Everything on a round, 320 N lobby robot stands on one plate, whose underside lies 32 above the floor. From the robot's axis (x right, y ahead), it must leave room for four casters at radius 205, 30 and 137 degrees to each side, each sweeping a 102 circle, and for two wheels 165 × 45 at x ±180 that move 10 up and down about an axle 82.5 high. Guide posts with 8.96 spigots at (±135, ±48) set the wheels' direction; M6 pillars stand at (±108, ±88). M4 screws hold the caster brackets, eight rim wells at radius 252, seven skids at 237, the dock block and the battery's stop; a battery tray bolts through at (±87, 35 and 99). A light ring at 258 to 268 and six floor sensors at 243 look down. M3 threads take the light ring's screws at radius 252, and a bottom cover's six spacers at (0, ±190) and (±170, ±92). Six screws at radius 257, 29 degrees to each side of ahead, right and left, go up into the body covers' feet and are driven from below. The dock block's lower charging contact, at the plate's rear edge, reaches down to 34.5 above the floor. The rim's inside is at radius 268.5. A hard push can put all the weight on the front skid. 2,000 a year.

A tall robot wants its weight low, so I choose 4 mm steel: about 4.8 kg, against 1.7 kg in aluminium. Steel also takes the many M3 and M4 threads straight in the sheet. It is laser-cut flat, tapped and zinc-plated.

The disc has radius 266, which leaves 2.5 mm to the rim. Each wheel opening is 53 × 156; with the wheel 10 mm down, its chord at the plate's top is 148 mm, so 4 mm remain at each end. The four guide-post holes are reamed to 9 mm, because they aim the wheels.

With all the weight on the front skid, the plate is weakest between the front casters' openings. The slots for the covers' screws open these to the edge, so that only the 117 mm between them carry 320 × 88 N mm: 90 MPa, against mild steel's yield of 235 MPa. The line of the front pillars sees 320 × 149 N mm over about 410 mm of width: 44 MPa. That allows a lightening hole of 80 × 190 under the battery tray. The outline, large openings and sensor holes are chamfered 0.4 mm underneath, where hands lift the robot.

The model, in FreeCAD:

```python
"""Base plate. Its underside lies on z = 0, which is 32 above the floor."""

import math
import FreeCAD as App
import Part
from FreeCAD import Vector


def sin(degrees):
    return math.sin(math.radians(degrees))


def cos(degrees):
    return math.cos(math.radians(degrees))


def pair(x, *rest):
    return [(x, *rest), (-x, *rest)]


def four(x, y, about=(0, 0)):
    return [(about[0] + i * x, about[1] + k * y) for i, k in ((1, 1), (-1, 1), (-1, -1), (1, -1))]


def ring_of(r, bearings, about=(0, 0)):
    return [(about[0] + r * sin(az), about[1] + r * cos(az)) for az in bearings]


Z = Vector(0, 0, 1)
DOCK_SCREWS = pair(45, -255)
IR_D = 8
GLOW_AZ = (41.5, 124, -124, -41.5)
GLOW_SCREW_R = 252
GLOW_SCREW_AZ = (-32, 0, 32)
LUG_R = 257
LUG_X = 125
FOOTED = (0, 90, 270)
CUPS = ring_of(252, (12, 66, 114, 148, -12, -66, -114, -148))  # rim to base plate
CLEAR = {3: 3.4, 4: 4.5, 6: 6.6}
PLATE_T = 4
PLATE_R = 266
PLATE_EDGE = 0.4
WHEEL_X = 180
WHEEL_W = 45
ARM_X = 135
GUIDE_Y = 48
GUIDE_SEAT = 9
POSTS = four(108, 88)
CASTER_R = 205
CASTER_AZ = (30, -30, 137, -137)
CASTER_ROOM = 52.5
HAT_SCREWS = four(67.5, 10)
SKID_R = 237
SKID_AZ = (0, 54, 108, 162, -162, -108, -54)
TRAY_W = 100
STRAP_Y = 67
STRAP_SCREWS = four(87, 32)
KEEPER_SCREWS = pair(22, -165)
UNDER_SCREWS = [(0, 190), (0, -190), *four(170, 92)]
CLIFF_R, CLIFF_AZ = 243, (8, 121, 153, -153, -121, -8)  # six sensors look straight down, outside the wheels and casters
CLIFFS, SKIDS = ring_of(CLIFF_R, CLIFF_AZ), ring_of(SKID_R, SKID_AZ)
LUG_AZ = math.degrees(math.asin(LUG_X / LUG_R))
SPRING_POSTS = [(side * ARM_X, y) for side in (1, -1) for y in (GUIDE_Y, -GUIDE_Y)]
TRAY_SCREWS = [(x, STRAP_Y + y) for x, y in STRAP_SCREWS]


def at_bearing(az, r):
    return App.Placement(Vector(), App.Rotation(Z, -az)) * App.Placement(Vector(0, r, 0), App.Rotation())


def holes(places, d):
    """Faces of round holes."""
    return [Part.Face(Part.Wire(Part.makeCircle(d / 2, Vector(*place), Z))) for place in places]


def rounded(centres, r):
    """Face of a slot (two centres) or a rounded rectangle (four), centres counterclockwise."""
    turn = 360 / len(centres)
    arcs = [Part.makeCircle(r, Vector(*c), Z, i * turn, (i + 1) * turn) for i, c in enumerate(centres)]
    edges = []
    for arc, following in zip(arcs, arcs[1:] + arcs[:1]):
        edges += [arc, Part.makeLine(arc.Vertexes[-1].Point, following.Vertexes[0].Point)]
    return Part.Face(Part.Wire(edges))


def rounded_rectangle(width, height, r, about=(0, 0)):
    return rounded(four(width / 2 - r, height / 2 - r, about), r)


def hat_screws():
    return [at_bearing(az, CASTER_R).multVec(Vector(*screw)) for az in CASTER_AZ for screw in HAT_SCREWS]


def glow_screws():
    return [place for az in GLOW_AZ for place in ring_of(GLOW_SCREW_R, [az + step for step in GLOW_SCREW_AZ])]


def lug_bearings():
    return [az + side * LUG_AZ for az in FOOTED for side in (1, -1)]


def plate_blank():
    # the circles of the outline start inside its notches, so that no arc is split
    disc = holes([(0, 0)], 2 * PLATE_R)[0].rotated(Vector(), Z, -90)
    caster = holes([(CASTER_R, 0)], 2 * CASTER_ROOM)[0]
    slot = rounded([(0, 11 / 2), (0, -11 / 2)], 9 / 2)

    cuts = [slot.transformed(at_bearing(az, LUG_R + 5).toMatrix()) for az in lug_bearings()]  # for a screwdriver to the covers' feet, and for the light ring's leads
    cuts.append(rounded_rectangle(54, 36, 5, (0, -PLATE_R)))  # for the lower contact
    cuts += [rounded_rectangle(WHEEL_W + 8, 156, 6, place) for place in pair(WHEEL_X, 0)]
    cuts += [caster.rotated(Vector(), Z, 90 - az) for az in CASTER_AZ]
    cuts.append(rounded_rectangle(TRAY_W - 20, 190, 12))  # lightened under the battery's tray
    cuts += holes(POSTS, CLEAR[6])
    cuts += holes(SPRING_POSTS, GUIDE_SEAT)
    cuts += holes(CLIFFS, IR_D)
    cuts += holes(TRAY_SCREWS, CLEAR[4])
    cuts += holes([*hat_screws(), *CUPS, *SKIDS, *DOCK_SCREWS, *KEEPER_SCREWS], 4)
    cuts += holes(glow_screws() + UNDER_SCREWS, 3)
    return disc.cut(cuts).Faces[0].extrude(Vector(0, 0, PLATE_T))


def open_edges(plate):
    """What a hand meets under the robot: the plate's outline, its large openings, and the cliff sensors' holes."""
    under = min(plate.Faces, key=lambda face: face.CenterOfMass.z)
    wires = [wire for wire in under.Wires if wire.Length > 100 or abs(wire.Length - math.pi * IR_D) < 0.1]
    return [edge for wire in wires for edge in wire.Edges]


plate = plate_blank()
result = plate.makeChamfer(PLATE_EDGE, open_edges(plate))
Part.show(result)
```
